- Right side of a narrow instrument tower on a worktop, with two doors that lift level and slide in.
- Datum: inner face, front edge, worktop. The tower is 310 mm deep and 870 mm high.
- The worktop has a mortise 22 mm wide and 6 mm deep, 32 to 302 mm back. Two 8 mm dowels stand 20 mm out of it, 70 and 250 mm back, 11 mm in.
- These enter the side by 6 mm (undersides), the boards and shelves only from 16 mm behind their fronts:
  - 30 mm boards from the front, at 416, 522 and 810
  - 18 mm boards from 38 mm back, at 24 and 343
  - 6 mm shelves from 38 mm back, at 123, 166, 201, 237, 273 and 307
  - door runners, 18 mm high, 69 to 139 mm back, at 366.7 and 760.7
- Door pins, 6 x 20 mm, stand 8 mm out, 9 mm back, at 394 and 788. Each door weighs about 1.5 kg.
- A 6 mm back panel laps the side by 10 mm.
- A moulding outside is held by a 4 mm screw from within, 160 mm back, 860 up. It keeps its length while the side may shrink in depth.
- Humidity 30 to 75 %; 100 a year.

Boards, runners and door pins all end in this side, so its housings are routed from the inner face in one setting, and the levels agree with each other.

It is solid oak, 22 mm thick, with the grain upright; 16 mm remains behind each 6 mm housing. The housings for boards and shelves stop 8 mm behind the fronts of what they hold and run out at the rear, so the thin shelves can slide in after the tower is glued. Those for the door runners are closed at both ends. Every housing is 0.1 mm wider than the piece it holds.

The pin holes are 12 mm deep and leave 10 mm of wood outside. The lower end has a 6 mm tongue, set back 40 mm in front and 16 mm behind, and two dowel holes. The top is plain.

Seasonal movement is in depth, so the moulding's screw passes through a slot 12 mm long and 4.5 mm high. The screw can shift 4 mm either way.

CAD program (FreeCAD, mm):

```python
"""Tower right."""

import FreeCAD as App
import Part
from FreeCAD import Vector

TOWER_DEPTH = 310
BOARD = 20
SIDE = 22
RAIL = 18
TOWER_H = 870
HOUSING, SHOULDER, CORNER, FIT, GAP = 6, 16, 4, 0.1, 1
PLY, BACK_LAP = 6, 10  # backs and their rebates
FRONT_SHOULDER = 40  # the tongue below starts this far behind the front edge
DOWEL_D, DOWEL_L, DOWEL_Y = 8, 60, (-60, -240)  # dowels tie the sides through the boards
PIN_D, PIN_L, PIN_OUT = 6, 20, 8  # ISO 2338 pins of the doors
FRAME_T = 18
DIVIDER, DIVIDERS = 30, (416, 522, 810)  # undersides, above the worktop
PIVOT = FRAME_T + PIN_D / 2  # pins below a door's top: a level door can pass over them
POCKETS = [DIVIDERS[0] - GAP - PIVOT, DIVIDERS[2] - GAP - PIVOT]  # height of the pins
PIVOT_Y, PIN_PLAY = FRAME_T / 2 - TOWER_DEPTH, 0.3
GUIDE_AT = 60
GUIDE_L = 70
GUIDE_DROP = FRAME_T / 2 + PIN_PLAY + RAIL
NEST_IN = 38
NEST_BOARDS = (24, 343)
NEST_SHELVES = (123, 166, 201, 237, 273, 307)
CORNICE_H = 60
CORNICE_SCREW = (-150, 50)  # the side lengths are glued only at their mitres, and screwed through slots


def pocket(x0, x1, y0, y1, depth):
    """The cutter of a pocket with rounded corners, from the face at z = 0."""
    w, h = x1 - x0, y1 - y0
    if 2 * CORNER >= h:
        r = h / 2
        a, b = Vector(x0 + r, y0, 0), Vector(x1 - r, y0, 0)
        c, d = Vector(x1 - r, y1, 0), Vector(x0 + r, y1, 0)
        outline = [
            Part.LineSegment(a, b),
            Part.Arc(b, Vector(x1, y0 + r, 0), c),
            Part.LineSegment(c, d),
            Part.Arc(d, Vector(x0, y0 + r, 0), a),
        ]
        plan = Part.Face(Part.Wire([edge.toShape() for edge in outline]))
        return plan.extrude(Vector(0, 0, depth))
    block = Part.makeBox(w, h, depth, Vector(x0, y0, 0))
    upright = [e for e in block.Edges if e.BoundBox.ZLength > depth / 2]
    return block.makeFillet(CORNER, upright)


def housings(side, levels, width, depth):
    """Stopped housings across a side, for boards whose undersides are at the levels."""
    for y in levels:
        side = side.cut(pocket(SHOULDER / 2 - depth, SHOULDER, y - FIT / 2, y + width + FIT / 2, HOUSING))
    return side


def short_housing(x, length, y, width):
    return pocket(x - CORNER, x + length + CORNER, y - FIT / 2, y + width + FIT / 2, HOUSING)


# x runs from -TOWER_DEPTH to the rear at 0, y up; there is a shouldered tenon below
side = Part.makeBox(TOWER_DEPTH, TOWER_H + HOUSING, SIDE, Vector(-TOWER_DEPTH, -HOUSING, 0))
front = FRONT_SHOULDER - TOWER_DEPTH
side = side.cut(pocket(front - 2 * FRONT_SHOULDER, front, -2 * SHOULDER, 0, SIDE))
side = side.cut(pocket(-SHOULDER, -SHOULDER + 2 * FRONT_SHOULDER, -2 * SHOULDER, 0, SIDE))

# Dowel holes in the lower end
for y in DOWEL_Y:
    side = side.cut(Part.makeCylinder(
        DOWEL_D / 2, (DOWEL_L - BOARD) / 2 + HOUSING + 1,
        Vector(y, -HOUSING, SIDE / 2), Vector(0, 1, 0),
    ))

side = housings(side, DIVIDERS, DIVIDER, TOWER_DEPTH)
side = housings(side, NEST_BOARDS, RAIL, TOWER_DEPTH - NEST_IN)
side = housings(side, NEST_SHELVES, PLY, TOWER_DEPTH - NEST_IN)

# Back rebate
side = side.cut(Part.makeBox(PLY + 1, TOWER_H + 2 * HOUSING, BACK_LAP, Vector(-PLY, -HOUSING, 0)))

# Door pins and guides
for z in POCKETS:
    side = side.cut(Part.makeCylinder(PIN_D / 2, PIN_L - PIN_OUT, Vector(PIVOT_Y, z, 0)))
    side = side.cut(short_housing(PIVOT_Y + GUIDE_AT, GUIDE_L, z - GUIDE_DROP, RAIL))

# Cornice screw slot
y, z = CORNICE_SCREW[0], TOWER_H - CORNICE_H + CORNICE_SCREW[1]
side = side.cut(pocket(y - 6, y + 6, z - 2.25, z + 2.25, SIDE))

result = side.removeSplitter()
Part.show(result)
```
